Job: keep the outer ring of a motor bearing from moving endways in a robot joint. The reducer's pull and a preload spring together push the ring towards your part with up to 284 N.

The bearing is 42 mm outside; press only on its outer ring, from 39 mm across outward. A snap ring of 33.8 mm turns with the shaft just above the bearing and must stay free. The bearing sits in a plate with a recess 70.3 mm across, whose floor lies 0.05 mm below the bearing's face. The recess can be made up to 3 mm deep to suit your part.

A brake, 70 mm across, is screwed down on top by three M3 on a 62 mm circle. It needs a flat seat. The place is dry and closed. 1,800 pieces a year.

The brake's three screws already pull towards the bearing, so the retainer needs none of its own. It is a flat ring under the brake with three 3.4 mm holes on the 62 mm circle.

The 39.5 mm bore overlaps the bearing's outer ring by 1.25 mm and clears the turning snap ring by 2.85 mm all round. The outside is 70 mm, like the brake, with 0.15 mm to the recess wall.

A flat shape with no close fits suits laser cutting from 5052 sheet, without a press tool. The sheet is 2.28 mm thick, within the 3 mm allowed, and its rolled faces give the brake its seat. Because the bearing stands 0.05 mm above the recess floor, the ring meets it first, and the screws' force clamps the bearing.

CAD program (FreeCAD, mm):

```python
"""Large bearing retainer."""

import math
import FreeCAD as App
import Part
from FreeCAD import Vector

SCREW = {3: {"clear": 3.4}}
rear = (30, 42, 7)
brake = 70
brake_pcd = 62
brake_m = 3
RETAINER_T = 2.28
RING_LEDGE = 1.25


def polar(r, angle, z=0):
    return Vector(r * math.cos(math.radians(angle)), r * math.sin(math.radians(angle)), z)


def spaced(count, first=0):
    return [first + k * 360 / count for k in range(count)]


def brake_angles():
    return spaced(3)


retainer = Part.makeCylinder(brake / 2, RETAINER_T)
retainer = retainer.cut(Part.makeCylinder(rear[1] / 2 - RING_LEDGE, RETAINER_T + 2, Vector(0, 0, -1)))
for a in brake_angles():
    retainer = retainer.cut(Part.makeCylinder(SCREW[brake_m]["clear"] / 2, RETAINER_T + 2, polar(brake_pcd / 2, a, -1)))

result = retainer
Part.show(result)
```
